A drone's battery is a cartridge that the owner pushes in at the tail and pulls out with one hand. Design its lower part. Datum: its underside z 0, centre line x 0, inner end y 0; mm.

Contents
- Cell 30 × 50 × 10, which may swell by a tenth
- Contact socket 10 wide, y 0 to 4.6, z 3.9 to 12.5
- Charger board 26 × 19.9 × 0.8, y 62 to 81.9, underside z 8.3, with a USB-C mouth of 9.2 × 3.5 at the outer end

Neighbours
- A lid closes it at z 12.5.
- The bay is 33.8 wide and ends 0.4 beyond the inner end. The last 7 of the cartridge stand outside the tail.
- The bay's floor plate, z -2.6 to -1.5, has a window 8 wide whose rear edge, at y 68.75, must hold the cartridge. A thumb notch 14 wide starts at y 71.1.
- Foam pushes the cartridge outward.

It must release with a light thumb push and survive clumsy thumbs. 100,000 a year.

Cell, socket and charger lie in a row, so the case is a tub 33.2 mm wide and 83 mm long with 1 mm walls. It leaves 11.5 mm of height for the cell. Ribs fence the cell and seat the socket and the charger.

The latch is part of the floor: a tongue 1 mm thick, 18 mm wide at its root and 15 mm at its end. Its barb reaches z -2.4 and so overlaps the floor plate by 0.9 mm. A push of 4 N on the thumb pad, 20 mm from the root, lifts the barb about 1.3 mm. The root then sees 4 × 20 / 3 mm³ = 27 MPa, which ABS bears. A rib over the pad meets the charger board before a harder push can overbend the tongue.

Four ridges under the pad give grip, so one pinch releases and draws the cartridge. Injection moulding forms tub, latch and ribs in one shot.

CAD program (CadQuery, mm):

```python
"""Battery case, drawn where it lies in the drone: the brief's z 0 is z 8.6 here, and its y 0 is y -13."""

import math
import cadquery as cq

DRAFT = 1
BOSS_DRAFT = 0.7
PACK_W = 33.2
PACK_Y = (-13, 70)
PACK_Z = (8.6, 22.1)
LATCH_Y = 55.7
LATCH_W = 7
NOTCH_W = 14
STOUT_T = 1.2


def pad(x, y, root, tip, draft=DRAFT):
    """A rib or pocket from its root height to its tip height, where it spans x and y."""
    grow = abs(tip - root) * math.tan(math.radians(draft))
    (x0, x1), (y0, y1) = x, y
    return (
        cq.Workplane("XY", origin=((x0 + x1) / 2, (y0 + y1) / 2, root))
        .rect(x1 - x0 + 2 * grow, y1 - y0 + 2 * grow)
        .workplane(offset=tip - root)
        .rect(x1 - x0, y1 - y0)
        .loft(ruled=True)
    )


def both(shapes):
    """Features of the left side with their twins on the right."""
    return [*shapes, *(s.mirror("YZ") for s in shapes)]


CONTACT_Z = 17
PACK_WALL, PACK_LID_Z = 1, PACK_Z[1] - 1
SOCKET_W, SOCKET_Y, SOCKET_Z = 10, (PACK_Y[0], PACK_Y[0] + 4.6), (12.5, PACK_Z[1] - 1)
USB_SIZE, CHARGER_Y, CHARGER_W = (9.2, 3.5), (49, PACK_Y[1] - PACK_WALL - 0.1), 26  # USB-C opening
CHARGER_T = 0.8
CHARGER_Z = PACK_LID_Z - USB_SIZE[1] - CHARGER_T + 0.1
LATCH_ROOT, LATCH_ROOT_W, LATCH_END, LATCH_END_W, LATCH_LOW = 44.2, 18, PACK_Y[1] - 2.6, 15, 6.2
THUMB_Y = 64
THUMB_LIFT = 3.2
GRIP_PITCH = 2.4
THUMB_RIBS = 4


def pack_body(wall=0.0):
    outline = (
        cq.Sketch()
        .rect(PACK_W - 2 * wall, PACK_Y[1] - PACK_Y[0] - 2 * wall)
        .vertices()
        .fillet(2 - wall)
        .reset()
    )
    return (
        cq.Workplane("XY", origin=(0, sum(PACK_Y) / 2, PACK_LID_Z))
        .placeSketch(outline)
        .extrude(PACK_Z[0] + wall - PACK_LID_Z, taper=0.5)
        .faces("<Z")
        .edges()
        .fillet(1.4 - wall)
    )


def pack_notches():
    return [
        pad((-SOCKET_W / 2 - 0.05, SOCKET_W / 2 + 0.05), (PACK_Y[0] - 1, PACK_Y[0] + 1.5), PACK_LID_Z + 1, SOCKET_Z[0], BOSS_DRAFT),
        pad((-USB_SIZE[0] / 2, USB_SIZE[0] / 2), (PACK_Y[1] - 1.5, PACK_Y[1] + 1), PACK_LID_Z + 1, PACK_LID_Z - USB_SIZE[1], BOSS_DRAFT),
    ]


floor = PACK_Z[0] + PACK_WALL
case = pack_body().cut(pack_body(PACK_WALL))
for notch in pack_notches():
    case = case.cut(notch)

# Latch: a tapered tongue in the floor, with a barb, a ribbed thumb pad behind the tail, and over the pad a rib that meets the charger board under its socket before the tongue is overbent
slit = (
    cq.Workplane("XY", origin=(0, 0, PACK_Z[0]))
    .polyline([
        (-LATCH_ROOT_W / 2 - 1, LATCH_ROOT),
        (-LATCH_ROOT_W / 2, LATCH_ROOT),
        (-LATCH_END_W / 2, LATCH_END),
        (LATCH_END_W / 2, LATCH_END),
        (LATCH_ROOT_W / 2, LATCH_ROOT),
        (LATCH_ROOT_W / 2 + 1, LATCH_ROOT),
        (LATCH_ROOT_W / 2 + 1, LATCH_END + 1),
        (-LATCH_ROOT_W / 2 - 1, LATCH_END + 1),
    ])
    .close()
    .extrude(PACK_WALL + 0.2)
)
barb = (
    cq.Workplane("YZ")
    .polyline([
        (LATCH_Y - 3.8, PACK_Z[0]),
        (LATCH_Y - 0.7, LATCH_LOW),
        (LATCH_Y - 0.15, LATCH_LOW),
        (LATCH_Y + 0.2, PACK_Z[0]),
    ])
    .close()
    .extrude(LATCH_W / 2 - 0.5, both=True)
)
case = case.cut(slit).union(barb)

ribs = [
    pad((1.5 - NOTCH_W / 2, NOTCH_W / 2 - 1.5), (y - STOUT_T, y), PACK_Z[0], LATCH_LOW + 0.2)
    for y in (LATCH_END - 0.2 - k * GRIP_PITCH for k in range(THUMB_RIBS))
]
ribs.append(pad((-2.5, 2.5), (THUMB_Y - STOUT_T, THUMB_Y), floor, CHARGER_Z - THUMB_LIFT))
# The nose is thicker where it meets the bay's end wall
ribs.append(pad((1.5 - PACK_W / 2 + PACK_WALL, PACK_W / 2 - PACK_WALL - 1.5), (PACK_Y[0] + 0.6, PACK_Y[0] + 1.4), floor, SOCKET_Z[0] - 0.05, BOSS_DRAFT))
# Seats for the socket and the charger, and a fence at each end of the cell
ribs.append(pad((-3, 3), (SOCKET_Y[1] - 0.5 - STOUT_T, SOCKET_Y[1] - 0.5), floor, SOCKET_Z[0]))
charger_x = (CHARGER_W / 2 - 1.5, PACK_W / 2 - PACK_WALL + 0.3)
ribs += both([
    pad((SOCKET_W / 2 - 1, SOCKET_W / 2 + 3), (SOCKET_Y[1] + 0.15, SOCKET_Y[1] + 0.15 + STOUT_T), floor, CONTACT_Z, BOSS_DRAFT),
    *(pad(charger_x, (y, y + STOUT_T), floor, CHARGER_Z, BOSS_DRAFT) for y in (CHARGER_Y[0] + 2, CHARGER_Y[1] - 4)),
    pad(charger_x, (CHARGER_Y[0] - 0.1 - STOUT_T, CHARGER_Y[0] - 0.1), floor, CHARGER_Z + 1.5, BOSS_DRAFT),
])
for rib in ribs:
    case = case.union(rib)

result = case
```
